Design the floor of a toy loader's cab, including what the driver's seat stands on. Datum: the deck's top, x forward from the slew axis, y from the cab's middle.

- A 1 mm floor plate covers the deck. Under it the deck has 3 mm holes at x = −7 and 24, y = 0; the plate's own holes are 3.5.
- The cab's side walls have their inner faces at y = ±12.5.
- Behind is the engine housing, its face at x = −16.8 and 24.5 high, which should not show through the cab. In front is a guard, its inner face at x = 39.
- The seat, 17.2 wide, sits at z = 13 from x = −0.5 to 17.2, on two 3 mm pegs, 3 long, at x = 5 and 12.
- The travel controls stand at z = 4 on two 2 mm pegs, 2.8 long, at x = 33, y = ±2.4.

The driver also needs arm rests and joysticks. A child presses everything in by thumb, up to 30 N. 60,000 a year.

Much of what the cab needs can be one ABS moulding with a straight pull, which saves the child some fiddly pieces. The plate is 1.5 mm thick and 24.6 mm wide, so it drops between the side walls with 0.2 mm each side. Two pegs, 4.2 mm long, pass the floor plate and press into the deck.

The seat's base is a box up to z = 13. It is hollow from below, with 1.5 mm walls and a 2 mm top, because a solid block would sink and cool slowly. Arm rests stand on it outside the seat, 18.4 mm apart, and each carries a joystick 1.7 mm thick and 5 mm high. A small pad lifts the controls to z = 4 and gives their pegs depth.

A rear wall rises to z = 25.5, 1 mm over the housing, and hides its face. The gate is at this wall's foot, where 1.3 mm of air to the housing leaves room for the mark.

CAD program (build123d, mm):

```python
"""Cab floor."""

from functools import cache
from math import cos, radians, sin
from build123d import *

WALL = 1.5
DRAFT = 1.0
RIB_DRAFT = 0.7
COVE = WALL / 2
TIGHT = 0.1
CREST = 0.15  # width of a knurl's rib, as a share of its hole
LEAD = 0.3  # lead-in chamfer
PEG = 3
PEG_LENGTH = 3.2
SMALL_PEG = 2
FLOOR_THICK = 1
HOUSING_HIGH = 24.5
CAB_RIGHT, CAB_LEFT, CAB_SIDE = 14.5, 42.5, 3
CAB_Y, CAB_HALF = (CAB_RIGHT + CAB_LEFT) / 2, (CAB_LEFT - CAB_RIGHT - CAB_SIDE) / 2
GUARD_X = 40.3
CAB_FLOOR_PEGS = [(-7, CAB_Y), (24, CAB_Y)]
SEAT_Z, SEAT_BOX, SEAT_PEGS = 13, (-2, 18), [(5, 0), (12, 0)]
CONTROLS_X = 33
CONTROLS_Y = 2.4


def sketch(plane, *figures, inset=0):
    """Figures joined into one outline: a list of corners (x, y, radius if rounded), or a disc (x, y, diameter)."""
    with BuildSketch(plane) as outline:
        for figure in figures:
            if isinstance(figure, tuple):
                with Locations(figure[:2]):
                    Circle(figure[2] / 2)
                continue
            with BuildSketch():
                Polygon(*[c[:2] for c in figure], align=None)
                for c in figure:
                    if len(c) == 3:
                        fillet(vertices().sort_by_distance(c[:2])[0], c[2])
        if inset:
            offset(amount=-inset, kind=Kind.INTERSECTION)
    return outline.sketch


def box(x0, x1, y0, y1, r=0):
    return [(x, y, r) if r else (x, y) for x, y in ((x0, y0), (x1, y0), (x1, y1), (x0, y1))]


def discs(places, d):
    return [(x, y, d) for x, y in places]


def level(z):
    return Plane.XY.offset(z)


def polar(r, angle, centre=(0, 0)):
    return centre[0] + r * cos(radians(angle)), centre[1] + r * sin(radians(angle))


def pad(outline, depth, draft=DRAFT, mode=Mode.ADD):
    """An extrusion whose sides lean in by the draft as it goes."""
    bodies = []
    for face in outline.faces():
        way = face.normal_at() * (1 if depth > 0 else -1)
        body = Solid.extrude(face, way * abs(depth))
        if draft:
            body = body.draft([f for f in body.faces() if abs(f.normal_at().dot(way)) < 0.01], Plane(face.center(), z_dir=way), draft)
        bodies.append(body)
    add(bodies, mode=mode)


def pocket(outline, depth, draft=DRAFT):
    pad(outline, depth, draft, Mode.SUBTRACT)


def at_height(z):
    """Picks the edges that lie level at that height."""
    return lambda edge: all(abs((edge @ t).Z - z) < 0.001 for t in (0, 0.5, 1))


def roots(z):
    """The edges round all that stands free on the floor at that height."""
    floors = [face for face in faces().filter_by(Plane.XY) if abs(face.center().Z - z) < 0.001]
    return [edge for wire in max(floors, key=lambda face: face.area).inner_wires() for edge in wire.edges()]


def coved(room, mouth, r=COVE):
    """Takes a room out of a piece and leaves its corners round: every edge but those of its mouth, which lies at that height."""
    add([cell.fillet(r, cell.edges().filter_by(at_height(mouth), reverse=True)) for cell in room.solids()], mode=Mode.SUBTRACT)


def hollow(outline, depth, draft=DRAFT, r=COVE):
    """A pocket with round corners."""
    with BuildPart(mode=Mode.PRIVATE) as room:
        pad(outline, depth, draft)
    coved(room.part, outline.faces()[0].center().Z, r)


def turned(profile, planes=(Plane.XY,), mode=Mode.ADD):
    """A profile (radius, height) revolved about the z axis of each plane."""
    body = Solid.revolve(sketch(Plane.XZ, profile).face(), 360, Axis.Z)
    add([body.moved(Location(plane)) for plane in planes], mode=mode)


def spots(plane, places):
    return [plane.shift_origin(plane.from_local_coords(place[:2])) for place in places]


@cache
def knurl(hole, low, high):
    """Four crush ribs for that hole, on a core that slips in it; along z, with a lead-in at the top."""
    r = (hole + TIGHT) / 2
    with BuildPart(mode=Mode.PRIVATE) as ribs:
        pad(sketch(level(low), (0, 0, hole - TIGHT), [polar(r + CREST * hole / 2, a) for a in range(0, 360, 90)]), high - low, 0)
        turned([(0, low), (r, low), (r, high - LEAD - TIGHT), (r - TIGHT - LEAD, high), (0, high)], mode=Mode.INTERSECT)
    return ribs.part.solid()


def pegs(plane, places, hole=PEG, length=PEG_LENGTH, root=0.3):
    """Knurled press pegs for that hole, standing on the plane."""
    add([knurl(hole, -root, length).moved(Location(spot)) for spot in spots(plane, places)])


def holes(plane, places, d, depth):
    pocket(sketch(plane, *discs(places, d)), depth, 0)


def underside(z):
    """The plane at that height, for pegs that point down; its y runs against the piece's."""
    return Plane((0, 0, z), x_dir=(1, 0, 0), z_dir=(0, 0, -1))


def pegs_down(z, places, hole=PEG, length=PEG_LENGTH):
    pegs(underside(z), [(x, -y) for x, y in places], hole, length)


half, top = CAB_HALF - 0.2, FLOOR_THICK + WALL
with BuildPart() as floor:
    plate = box(-15.5, GUARD_X - 1.6, -half, half)
    pad(sketch(level(FLOOR_THICK), plate, inset=-WALL), WALL, 0)
    pad(sketch(level(FLOOR_THICK), box(-15.4, -13.3, -half + 0.1, half - 0.1)), HOUSING_HIGH + 1 - FLOOR_THICK, RIB_DRAFT)  # rear wall
    pad(sketch(level(FLOOR_THICK), box(*SEAT_BOX, -half + 0.1, half - 0.1, 1)), SEAT_Z - FLOOR_THICK)
    fillet(roots(top), COVE)
    pad(sketch(level(FLOOR_THICK), plate), HOUSING_HIGH + 1, 0, Mode.INTERSECT)
    hollow(sketch(level(FLOOR_THICK), box(*SEAT_BOX, -half + 0.1, half - 0.1), inset=WALL), SEAT_Z - FLOOR_THICK - 2)
    pad(sketch(level(SEAT_Z), *[box(1, 17, s * 9.2, s * 11.8, 0.8) for s in (-1, 1)]), 6.5)  # arm rests
    pad(sketch(level(SEAT_Z + 6.5), *discs([(15, -10.5), (15, 10.5)], 1.7)), 5)  # joysticks
    pad(sketch(level(top), box(CONTROLS_X - 3, CONTROLS_X + 3, -5, 5, 1)), WALL, 0)
    holes(level(0), SEAT_PEGS, PEG, SEAT_Z)
    holes(level(0), [(CONTROLS_X, s * CONTROLS_Y) for s in (-1, 1)], SMALL_PEG, top + WALL)
    pegs_down(FLOOR_THICK, [(x, y - CAB_Y) for x, y in CAB_FLOOR_PEGS], PEG, PEG_LENGTH + FLOOR_THICK)

result = floor.part
```
